Two of these grip parts in a robot's parallel gripper. Each stands on a jaw whose top is 24 mm long in the closing direction and 20 mm wide. The jaw has two M4 threads, 10 mm apart across it and 5 mm outward from its middle. When the gripper is shut, the jaws' inner ends meet. A rubber pad, 30 × 20 mm and 2 mm thick, will be glued on near the tip, and the two pads should meet at the same moment. The tip has to reach about 50 mm beyond the jaw and get in between parts standing close together. Each jaw presses with 140 N, possibly right at the tip. Dry indoor use; the gripper sits at the end of a long arm, so weight counts. 300 a year.

The finger is an L of constant 20 mm width, so it is milled on its side from a 6061-T6 block, and two holes are drilled. The foot is 22 mm long and 6 thick, with 4.5 mm holes for the M4 screws. The gripping face stands 2 mm back from the jaw's inner end, which is the pad's thickness, so pads and jaws close together.

The blade is 52 mm high and 7 thick. With 140 N at the tip, 46 mm above the foot, the root sees 140 × 46 / 163 = 39 MPa, and the tip gives about 0.1 mm. A 3.5 mm radius eases that inner corner and still clears the screw heads.

Over its last 12 mm the back slopes until the tip is 3 mm thick, so it slips in between neighbouring parts.

CAD program (CadQuery, mm):

```python
"""Finger."""

import cadquery as cq

JAW_LEN = 24
JAW_W = 20
JAW_PITCH = 9
FINGER_LEN, FINGER_T, FINGER_FOOT = 52, 7, 6
PAD_T = 2
CLEAR = {2: 2.4, 2.5: 2.9, 3: 3.4, 4: 4.5, 5: 5.5, 6: 6.6, 8: 9, 10: 11}


def grid(dx, dy, x=0, y=0):
    return sorted({(x + i * dx / 2, y + j * dy / 2) for i in (-1, 1) for j in (-1, 1)})


JAW_PLACES, FINGER_FACE = grid(0, JAW_PITCH + 1, 5), PAD_T - JAW_LEN / 2

inner = FINGER_FACE
result = (
    cq.Workplane("XZ")
    .polyline([
        (inner, 0),
        (JAW_LEN / 2, 0),
        (JAW_LEN / 2, FINGER_FOOT),
        (inner + FINGER_T, FINGER_FOOT),
        (inner + FINGER_T, FINGER_LEN - 12),
        (inner + 3, FINGER_LEN),
        (inner, FINGER_LEN),
    ])
    .close()
    .extrude(JAW_W / 2, both=True)
    .edges("|Y")
    .edges(cq.selectors.NearestToPointSelector((inner + FINGER_T, 0, FINGER_FOOT)))
    .fillet(3.5)
    .copyWorkplane(cq.Workplane("XY", origin=(0, 0, FINGER_FOOT)))
    .pushPoints(JAW_PLACES)
    .hole(CLEAR[4], FINGER_FOOT)
)
```
